Design the floor and long walls of a tank that keeps at least 5.5 L of paraffin (0.8 kg/L) molten at up to 99 °C and melts a cold load within 3 hours from a 350 W heater under its floor; 300 a year are needed. The tank hangs from a flat frame under a filling mouth of 405 x 132 mm, and from the mouth's middle the frame's nuts, 8 across, lie 217 to each side and 55 to front and rear, while the cabinet's walls are 104 to front and rear. Below the frame's underside there are 111 down to a heated tube, of which heater, insulation and their studs take 12, and an outlet with a 14 mm collar and a 22 mm shoulder joins the floor 90 left of the middle and 52 in front of it.

The tank must hold a lot in little height and spread heat from its floor. It is 1.5 mm 5052 aluminium, laser cut and folded to a trough. Two end plates, welded 3 inside its ends, leave a land for the fillet. It is anodised black after welding.

Between the end plates it measures 410 x 165 x 95, or 6.4 L. The trough is 419 long, which clears the frame's nuts by 3.5. It extends past the filling mouth on all sides, so wax that runs off the mouth's edge falls into the tank.

Aluminium carries about nine times as much heat up the walls as stainless steel of equal thickness. Melting takes about 5.1 kg x 300 kJ/kg / 350 W = 1.2 h before losses.

The floor is lightly loaded: 0.00075 MPa x 165² / 8 / (1.5² / 6) = 7 MPa. Its bends have 5 inside radius, so no sharp corner holds wax along the floor's long sides. The end plates meet floor and walls square, and some wax stays in those corners. The outlet's hole is 14.2, which locates the collar for welding.

The model, in FreeCAD:

```python
"""Tank."""

import FreeCAD as App
import Part
from FreeCAD import Vector

T = 1.5
PAN_R = 5
PAN_LAP = 3
PAN_ENDS = 2 * (T + PAN_LAP)
TANK_Y = 436
TANK_W = 410
TANK_D = 165
TANK_H = 95
BEND_R = 45
OUTLET_X = -2 * BEND_R
OUTLET_Y = 384
COLLAR_D = 14


def block(length, span, depth, r):
    """A block hanging from z = 0, its two long bottom edges rounded."""
    box = Part.makeBox(length, span, depth, Vector(-length / 2, -span / 2, -depth))
    edges = [e for e in box.Edges if abs(e.CenterOfMass.x) < 1e-6 and e.CenterOfMass.z < -depth / 2]
    return box.makeFillet(r, edges)


def trough(length, span, depth, t=T, r=PAN_R):
    """Floor and two walls, by their inside sizes, hanging from z = 0."""
    return block(length, span + 2 * t, depth + t, r + t).cut(block(length, span, depth, r))


tank = trough(TANK_W + PAN_ENDS, TANK_D, TANK_H)
outlet = Part.makeCylinder(COLLAR_D / 2 + 0.1, T + 2, Vector(OUTLET_X, OUTLET_Y - TANK_Y, -TANK_H - T - 1))
tank = tank.cut(outlet)

result = tank
Part.show(result)
```
